- The working chamber of a reversible vane air motor, which should average about 0.7 N m at stall on 6 bar.
- Datum: the front face; angles count from the line of two 2.5 mm m6 dowels at radius 14.25, one entering each end by 4.5 mm.
- Rotor: on the housing's axis, 23 mm in diameter and 39.9 mm long, with 0.05 mm wanted at each end. Five vanes, 7.5 mm high, slide outward by up to 3.4 mm and are pushed in from an end.
- Flat plates close both ends. The rear one brings air through arcs at radius 13.25, 4.5 wide, from 34° to 86° on either side.
- Housing bore: 34 mm, widened to 37 mm from 2 to 32 mm behind the datum to collect exhaust.
- Up to 7 bar and 15,500 rpm, oiled air.
- 300 a year.

The bore is 26.5 mm and sits 1.69 mm off centre, away from the dowels. That brings it within 0.06 mm of the rotor on one side and gives the vanes their 3.4 mm stroke on the other.

Vane tips rub all the way round, so the material is cast iron, which slides well with oil. It comes as continuously cast bar, needing no pattern, and is turned, bored, ground and honed.

The offset leaves 5.4 mm of wall at the seal line, where the dowels go, and 2 mm opposite.

Inlet pockets continue the plate's arcs 8 mm deep and break into the bore. Outside them 1.5 mm of wall remains, which sees about 7 MPa at 7 bar. Three exhaust slots, 10 x 3 mm, open opposite the seal line from 160°. An inlet ends at 86°, so the 74° between always holds one of the five vanes. Lead-ins at the bore's ends are only 0.3 mm, since air leaks through them.

The part in FreeCAD (millimetres):

```python
"""Cylinder."""

import math

import FreeCAD as App
import Part
from FreeCAD import Vector

EDGE = 0.3  # broken edges, small lead-ins
CARTRIDGE_D, CARTRIDGE_PLAY = 34, 0.03
CYLINDER_BORE = 26.5
CYLINDER_L = 40
ROTOR_D = 23
SEAL_GAP = 0.06
VANE_LEAD = 0.3  # on the vanes' corners and the bore's ends; kept small, because air leaks round a vane through it
KIDNEY_R, KIDNEY_W, KIDNEY_SPAN, INLET_ANGLE, INLET_DEPTH = 13.25, 4.5, 32, 60, 8
EXHAUST_W, EXHAUST_L, EXHAUST_AT, EXHAUST_PITCH, EXHAUSTS = 3, 10, 17, 5.5, 3
DOWEL_D = 2.5
DOWEL_R = 14.25
DOWEL_DEPTH = 5.2
ECCENTRIC = (CYLINDER_BORE - ROTOR_D) / 2 - SEAL_GAP
PLATE_D = CARTRIDGE_D - CARTRIDGE_PLAY


def section(outline):
    """Half section of a turned piece."""
    points = [Vector(d / 2, 0, z) for d, z in outline]
    return Part.Face(Part.makePolygon(points + points[:1]))


def land(d, start, end, front=0.0, rear=0.0):
    """A diameter from start to end with a chamfer at either end; a bore's chamfers are negative."""
    return ([(d - 2 * front, start), (d, start + abs(front))] if front else [(d, start)]) + ([(d, end - abs(rear)), (d - 2 * rear, end)] if rear else [(d, end)])


def turned(outline):
    """The half section turned about Z."""
    return section(outline).revolve(Vector(0, 0, 0), Vector(0, 0, 1), 360)


def kidneys(z, radius=KIDNEY_R, width=KIDNEY_W, span=KIDNEY_SPAN):
    """An arc slot on each side of the seal line (+x): one for each way of running."""

    def polar(r, angle):
        a = math.radians(angle)
        return Vector(r * math.cos(a), r * math.sin(a), z)

    def tip(angle, side):
        a = math.radians(angle)
        return polar(radius, angle) + Vector(-math.sin(a), math.cos(a), 0) * (side * width / 2)

    inner, outer = radius - width / 2, radius + width / 2
    slots = []
    for way in (1, -1):
        middle = way * INLET_ANGLE
        start, end = middle - span / 2, middle + span / 2
        slots.append(Part.Face(Part.Wire([
            Part.Arc(polar(outer, start), polar(outer, middle), polar(outer, end)).toShape(),
            Part.Arc(polar(outer, end), tip(end, 1), polar(inner, end)).toShape(),
            Part.Arc(polar(inner, end), polar(inner, middle), polar(inner, start)).toShape(),
            Part.Arc(polar(inner, start), tip(start, -1), polar(outer, start)).toShape(),
        ])))
    return slots


def exhaust(z):
    """A slot across the wall, on the YZ plane."""
    r, y = EXHAUST_W / 2, (EXHAUST_L - EXHAUST_W) / 2
    return Part.Face(Part.Wire([
        Part.LineSegment(Vector(0, -y, z - r), Vector(0, y, z - r)).toShape(),
        Part.Arc(Vector(0, y, z - r), Vector(0, y + r, z), Vector(0, y, z + r)).toShape(),
        Part.LineSegment(Vector(0, y, z + r), Vector(0, -y, z + r)).toShape(),
        Part.Arc(Vector(0, -y, z + r), Vector(0, -y - r, z), Vector(0, -y, z - r)).toShape(),
    ]))


cylinder = turned([(0, 0)] + land(PLATE_D, 0, CYLINDER_L, EDGE, EDGE) + [(0, CYLINDER_L)])
bore = turned([(0, 0)] + land(CYLINDER_BORE, 0, CYLINDER_L, -VANE_LEAD, -VANE_LEAD) + [(0, CYLINDER_L)])  # a lead-in for the vanes at each end
cylinder = cylinder.cut(bore.translated(Vector(-ECCENTRIC, 0, 0)))
for slot in kidneys(CYLINDER_L - INLET_DEPTH):
    cylinder = cylinder.cut(slot.extrude(Vector(0, 0, INLET_DEPTH)))
for k in range(EXHAUSTS):
    cylinder = cylinder.cut(exhaust(EXHAUST_AT + k * EXHAUST_PITCH).extrude(Vector(-CARTRIDGE_D / 2, 0, 0)))
for z in (0, CYLINDER_L - DOWEL_DEPTH):
    cylinder = cylinder.cut(Part.makeCylinder(DOWEL_D / 2, DOWEL_DEPTH, Vector(DOWEL_R, 0, z)))

result = cylinder.removeSplitter()
Part.show(result)
```
